A benchtop bioreactor station has cast covers in front and an electrics bay behind. This upright wall divides the two and joins the frame's base, roof and sides. Measure x right from the station's left side, y back from the front of its body, z up from the bench.
- Neighbouring faces: base z 22, roof z 645, sides x 5 and 455.
- M4 screws enter from the base at y 80, x 90 and 370, and from the roof at y 93, x 40 and 420.
- On each side, panels start at y 81, with M4 screws at y 93, z 60, 365 and 615. Covers end at y 80, with screws at y 70, z 60, 470, 530 and 615.
- A shelf with 1 kg of electrics bears on the rear face at y 57. Its M4 nuts are at z 283, x 60 and 400.
- Grommets for 20 mm holes sit at (x, z) 400, 440; 340, 420; 330, 545. Wires need tying at five places.
- 500 a year.

Screws arrive from below, above and both sides, so the wall needs a face towards each. I laser-cut it from 2 mm 5052 sheet and fold all four edges back into a tray, 450 x 623 mm outside.

The flanges are 48 mm deep because each side takes two rows of screws, covers at y 70 and panels at y 93, with the joint between them. A 26 mm flange would end at y 81 and miss the second row.

Two millimetres holds fewer than three turns of an M4 thread, so eighteen 5.4 mm holes take pressed-in clinch nuts. They also spare the fitter from reaching behind a closed cabinet. The shelf's two screws pass through 5 mm holes.

Inside bend radius equals the thickness. Each flange starts 5 mm in from the wall's corners, so neighbouring bends don't run into each other.

Pairs of 8 x 3 mm slots leave 5 mm bars, round which cable ties loop without extra parts.

The part in CadQuery (millimetres):

```python
"""Bulkhead."""

import cadquery as cq

WIDTH = 460
FLOOR = 20
WALL = 5
SHEET = 2
BULKHEAD_LIP = 48
BULKHEAD_Y, SHELF_Z = 55, 300
X0, X1, Z0, Z1 = WALL, WIDTH - WALL, FLOOR + SHEET, 645
GLAND_AT = (330, 545)
BULKHEAD_GROMMETS = [(400, 440), (340, 420), GLAND_AT]
TIES = {  # bars for cable ties
    "gas": (110, 490), "stirrer": (160, 400), "pumps": (215, 390), "screen": (260, 460),
    "tower": (400, 335),
}
SHELF_FIXINGS = [(x, SHELF_Z - 17) for x in (60, 400)]
BASE_FIXINGS = [(x, 80) for x in (90, 370)]
ROOF_FIXINGS = [(x, 93) for x in (40, WIDTH - 40)]
SIDE_FIXINGS = [
    *[(93, z) for z in (60, 365, 615)],  # service panel and lid
    *[(70, z) for z in (60, 470, 530, 615)],  # front cover and hood
]
SCREW_D, NUT_D = 5, 5.4  # M4 screw; shank of an M4 clinch nut


def channel(x_dir, normal, width, length, lip, t=SHEET):
    """A sheet with two right-angled bends, one thickness in radius, and flanges that point back."""
    w = width / 2
    centre = ((X0 + X1) / 2, BULKHEAD_Y, (Z0 + Z1) / 2)
    return (
        cq.Workplane(cq.Plane(centre, x_dir, normal))
        .moveTo(-w, lip)
        .lineTo(-w, 2 * t)
        .tangentArcPoint((-w + 2 * t, 0), relative=False)
        .lineTo(w - 2 * t, 0)
        .tangentArcPoint((w, 2 * t), relative=False)
        .lineTo(w, lip)
        .lineTo(w - t, lip)
        .lineTo(w - t, 2 * t)
        .tangentArcPoint((w - 2 * t, t), relative=False)
        .lineTo(-w + 2 * t, t)
        .tangentArcPoint((-w + t, 2 * t), relative=False)
        .lineTo(-w + t, lip)
        .close()
        .extrude(length / 2, both=True)
    )


# A wall across the cabinet with four flanges
x0, x1, z0, z1 = X0 + 2 * SHEET, X1 - 2 * SHEET, Z0 + 2 * SHEET, Z1 - 2 * SHEET
bulkhead = (
    cq.Workplane("XY", origin=(x0, BULKHEAD_Y, z0))
    .box(x1 - x0, SHEET, z1 - z0, centered=False)
    .union(channel((1, 0, 0), (0, 0, 1), X1 - X0, z1 - z0 - 10, BULKHEAD_LIP))
    .union(channel((0, 0, 1), (-1, 0, 0), Z1 - Z0, x1 - x0 - 10, BULKHEAD_LIP))
)

# Grommets, slots for the cable ties and shelf screws through the wall
wall = cq.Workplane("XZ", origin=(0, BULKHEAD_Y, 0))
tie_slots = [(x + dx, z) for x, z in TIES.values() for dx in (-4, 4)]
bulkhead = (
    bulkhead
    .cut(wall.pushPoints(BULKHEAD_GROMMETS).circle(20 / 2).extrude(-SHEET))
    .cut(wall.pushPoints(tie_slots).slot2D(8, 3, 90).extrude(-SHEET))
    .cut(wall.pushPoints(SHELF_FIXINGS).circle(SCREW_D / 2).extrude(-SHEET))
)

# Clinch nuts in the flanges
bulkhead = (
    bulkhead
    .cut(cq.Workplane("YZ").pushPoints(SIDE_FIXINGS).circle(NUT_D / 2).extrude(WIDTH))
    .cut(cq.Workplane("XY", origin=(0, 0, Z0)).pushPoints(BASE_FIXINGS).circle(NUT_D / 2).extrude(SHEET))
    .cut(cq.Workplane("XY", origin=(0, 0, Z1)).pushPoints(ROOF_FIXINGS).circle(NUT_D / 2).extrude(-SHEET))
)

result = bulkhead
```
